A pipe crawler looks ahead through a small camera, with a motion sensor behind it. One part must carry both on the front cap of the body, at the same roll angle on every robot.

From the cap's face, on its axis:
- The cap has a three-sided recess, 2.3 mm from axis to flat, with 1.5 mm corners, 2 mm deep. An M3 × 6 screw comes through its 2 mm floor.
- Off each corner of the recess, a lead hole in the cap begins 5.0 mm from the axis. One of the three is lined; it takes both leads and must stay open.
- Camera: a barrel 8 mm in diameter and 4 mm long, under a 10 mm rim; it must be turned upright, then locked.
- Sensor board: 0.8 mm thick, 7.8 mm across, with one flat 3.2 mm from its centre, which sets its axes.
- Both leads leave sideways through a 2.3 mm sleeve.
- Driven into an obstacle, the head may take 53 N end-on.
- Five a year, for dry pipes.

Roll angle comes first, so a three-sided key, 1.8 mm long, goes into the recess. It stops 0.2 mm short of the floor, so the collar seats squarely on the cap's face. There 53 N make about 2 MPa. The key alone goes in three ways, 120° apart. The right one has the collar's set screw nearest the cap's lined lead hole, 30° from it; check this before the M3 screw is tightened.

The collar is turned from 6061, and key and sensor pocket are then milled. It starts as an 8 mm neck, 3.2 mm long. That leaves the cap's lead hole open, and lets the leads bend into it under the 12 mm head.

Inside, things stack from the bottom. A D-shaped pocket, 0.8 mm deep, takes the board, and its flat sets the sensor's axes. The board has 0.1 mm of play all round, which would let it turn by up to 7°, so it is glued in with its flat pressed against the pocket's. Above it an 8.03 mm bore takes the camera. Between board and camera 2.6 mm stay free for the leads, and a 2.4 mm hole in the side opens into that space. An M2 set screw meets the barrel 2.3 mm below the rim, through 2 mm of wall. It locks the camera once the picture is upright.

The part in CadQuery (millimetres):

```python
"""Camera collar."""

import cadquery as cq

SET_SCREW = 2
CENTRE_SCREW = 3
EDGE = 0.2
RUNNING = 0.03
KEY_R, KEY_CORNER, KEY_DEPTH = 2.3, 1.5, 2  # the cap's three-sided recess, which takes the collar's key
HEAD_D, HEAD_L, NECK_D, NECK_L = 12, 8.5, 8, 3.2
HEAD_BORE_L = 7.4
CAMERA_D = 8
HEAD_SCREW_Z, HEAD_LEAD_Z, HEAD_LEAD_D = 9.4, 6.4, 2.4
THIN_BOARD_T = 0.8
SENSOR_FLAT, SENSOR_CORNER = 3.3, 1.5
HEAD_KEY_L = KEY_DEPTH - EDGE


def turned(profile):
    """A solid of revolution about Z from (diameter, z) corners."""
    return (
        cq.Workplane("XZ")
        .polyline([(d / 2, z) for d, z in profile])
        .close()
        .revolve(360, (0, 0, 0), (0, 1, 0))
    )


def key(play, length):
    """What fits the recess in a cap with this play on each side, from z = 0 downward."""
    return (
        cq.Workplane("XY")
        .transformed(rotate=(0, 0, -90))
        .polygon(3, 4 * (KEY_R + play))
        .extrude(-length)
        .edges("|Z")
        .fillet(KEY_CORNER + play)
    )


HEAD_END = NECK_L + HEAD_L
HEAD_FLOOR = HEAD_END - HEAD_BORE_L
HEAD_LEAD_ANGLE, CAMERA_SEAT = 30, CAMERA_D + RUNNING


def sensor_pocket():
    """The sensor board's pocket; the flat sets the sensor's axes."""
    beyond_flat = cq.Workplane("XY", origin=(-SENSOR_FLAT - CAMERA_D / 2, 0, HEAD_FLOOR)).box(
        CAMERA_D, CAMERA_D, THIN_BOARD_T, centered=(True, True, False)
    )
    return (
        cq.Workplane("XY", origin=(0, 0, HEAD_FLOOR))
        .circle(CAMERA_D / 2)
        .extrude(THIN_BOARD_T)
        .cut(beyond_flat)
        .edges("|Z")
        .edges("<X")
        .fillet(SENSOR_CORNER)
    )


def collar_profile():
    return [(NECK_D, 0), (NECK_D, NECK_L), (HEAD_D, NECK_L), (HEAD_D, HEAD_END - EDGE), (HEAD_D - 2 * EDGE, HEAD_END)]


ledge = HEAD_FLOOR + THIN_BOARD_T
collar = (
    turned([
        (0, 0),
        *collar_profile(),
        (CAMERA_SEAT + 2 * EDGE, HEAD_END),
        (CAMERA_SEAT, HEAD_END - EDGE),
        (CAMERA_SEAT, ledge),
        (0, ledge),
    ])
    .union(key(-RUNNING, HEAD_KEY_L))
    .cut(sensor_pocket())
    .faces("<Z")
    .workplane(origin=(0, 0, 0))
    .hole(CENTRE_SCREW)
)
for d, z, angle in ((SET_SCREW, HEAD_SCREW_Z, 0), (HEAD_LEAD_D, HEAD_LEAD_Z, -HEAD_LEAD_ANGLE)):
    side_hole = cq.Workplane("YZ").center(0, z).circle(d / 2).extrude(HEAD_D / 2)
    collar = collar.cut(side_hole.rotate((0, 0, 0), (0, 0, 1), angle))

result = collar
```
